Background: this is one of two front legs of a folding stand that holds a 5.7 kg aircraft for checks. The leg swings on a rail, and a gas spring presses it against the rail's end.

Requirements, measured along the leg from its pivot:

- The pivot is an M5 bolt across the stand, 159 mm above the ground. The leg leans 4.5 degrees.
- A domed foot plug closes the lower end and reaches 10.5 mm beyond it.
- The upper end enters a foam cradle's pocket, 15.2 mm square with corners of 3.1 mm radius, from 309 to 337 mm above the pivot.
- A 15 mm square crossbar is welded on 22 mm below the pivot.
- A spring lug on an 11 x 28 mm packer is welded to the outer face at 190 mm.
- The spring pushes with 150 N, 22 mm outboard of the leg's axis, and turns the leg with 6.3 N m. The rail's end stops it 38.5 mm below the pivot.
- It must be light, and stand wet grass.
- Yearly need: 600.

Every neighbour wants a flat face or a square end, so the leg is a length of 15 mm square tube with a 1.5 mm wall. Aluminium 6063-T6 is stocked in this size, welds well and needs no paint on wet grass.

The worst bending is at the pivot, where the spring's 6.3 N m is balanced by the stop. The section modulus is about 330 mm³, which gives 19 MPa. The spring's 150 N also acts 22 mm outboard of the leg's axis and bends it sideways with up to 3.3 N m. The bolt hole leaves about 240 mm³ that way, so this adds 14 MPa, and the pull along the leg 2 MPa. That makes 35 MPa, against some 65 MPa for 6063-T6 softened by welding. The aircraft's weight adds little, as it runs straight down the leg. The wall is therefore set by welding and handling more than by strength.

The tube ends 337 mm above the pivot, at the floor of the cradle's pocket, and 149 mm below it, where the foot plug makes up the height to the ground. That is 486 mm, sawn square at both ends. The tube's corners are sharper than the pocket's and press about 0.7 mm into the foam.

One 5.2 mm hole goes right through for the M5 bolt. It pierces the two side walls near the neutral axis of the fore-and-aft bending, where it costs almost no strength. Against the sideways bending it costs over a quarter, which the 35 MPa allows for.

CAD program (CadQuery, mm):

```python
"""Front upright."""

import math
import cadquery as cq

FRONT = dict(pivot=(139, 159), lean=4.5, cradle=(309, 410))
TUBE = 15
TUBE_WALL = 1.5
TUBE_R = 1
SOCKET = 28

FOOT_R = TUBE / 2


def upright_ends(end):
    """Foot and head of an upright, from its pivot."""
    return 3 - (end["pivot"][1] - FOOT_R) / math.cos(math.radians(end["lean"])), end["cradle"][0] + SOCKET


def square_tube(z0, z1):
    inside = TUBE - 2 * TUBE_WALL
    bore = cq.Workplane("XY", origin=(0, 0, z0)).rect(inside, inside).extrude(z1 - z0)
    return (
        cq.Workplane("XY", origin=(0, 0, z0))
        .rect(TUBE, TUBE)
        .extrude(z1 - z0)
        .edges("|Z")
        .fillet(TUBE_R)
        .cut(bore)
    )


end = FRONT

upright = square_tube(*upright_ends(end))
upright = upright.cut(cq.Workplane("XZ").circle(5.2 / 2).extrude(TUBE, both=True))

result = upright
```
